- Turning half of a small friction brake in a swivel arm; 200 needed a year.
- Datum: floor of the arm's round chamber, 57 mm across, and its axis. A 38 mm shaft stands in the middle.
- On the floor lies a disc spring, 50 × 38.5 × 1 mm, which must be 1.5 mm high to give its 1,300 N.
- A fixed phenolic lining, 55.6 by 39 mm, has its face 4 mm above the floor; it wears away from the floor by up to 0.35 mm.
- Two 3 mm pins stand 3.4 mm proud of the floor at 26.8 mm radius, at +80° and −80°.
- A 7 mm round latch bolt slides radially at 180°, axis 7 mm above the floor, tip 23 mm from the axis.
- Torque 9 N m. The chamber is dry.

Spring and lining leave 2.5 mm, so the disc is laser cut from 2.5 mm sheet. 316 stays clean if damp gets in, as rust would change the friction.

The ring is 56.4 mm outside, 0.3 mm clear of the chamber, and 38.5 mm inside. It covers the lining's whole width.

Two notches, 3.3 mm wide and open to the rim, slide over the pins. Each pin carries 9 / (2 × 0.0268) = 170 N, over 1.9 mm of the disc's thickness. The disc stays free to follow the lining as it wears.

The bolt's underside is 3.5 mm above the floor, so it reaches 0.5 mm into the disc, and further on a worn lining. A relief 6.5 mm wide, from 22 mm radius outward, lets it slide. The pins stand 160° apart on one side and 200° on the other, so the disc drops on only with its relief at the bolt.

The part in build123d (millimetres):

```python
"""Brake disc. Two pins in the arm turn it by its notches, and the bolt slides in its relief.
z = 0 is its face on the spring, 1.5 mm above the chamber's floor, and z rises toward the lining."""

import math
from build123d import *

NOTCH_CORNER = 1.25
BRAKE_DISC_D, BRAKE_DISC_T, BRAKE_NOTCH_W = 56.4, 2.5, 3.3
BOLT_RELIEF_R, BOLT_RELIEF_W = 22, 6.5  # the disc clears the bolt here, also on a worn lining
BRAKE_PIN_R = 26.8
BRAKE_PIN_ANGLES = (80, -80)
BRAKE_SPRING = (50, 38.5, 1)


def slant(degrees):
    """The unit vector in the xy plane at that angle from +x."""
    return Vector(math.cos(math.radians(degrees)), math.sin(math.radians(degrees)), 0)


X = Vector(1, 0, 0)

with BuildPart() as disc:
    with BuildSketch():
        Circle(BRAKE_DISC_D / 2)
        Circle(BRAKE_SPRING[1] / 2, mode=Mode.SUBTRACT)
        for angle in BRAKE_PIN_ANGLES:
            SlotCenterPoint(slant(angle) * BRAKE_DISC_D / 2, slant(angle) * BRAKE_PIN_R, BRAKE_NOTCH_W, mode=Mode.SUBTRACT)
        with Locations(-X * BOLT_RELIEF_R):
            RectangleRounded(BRAKE_DISC_D / 2, BOLT_RELIEF_W, NOTCH_CORNER, align=(Align.MAX, Align.CENTER), mode=Mode.SUBTRACT)
    extrude(amount=BRAKE_DISC_T)

result = disc.part
```
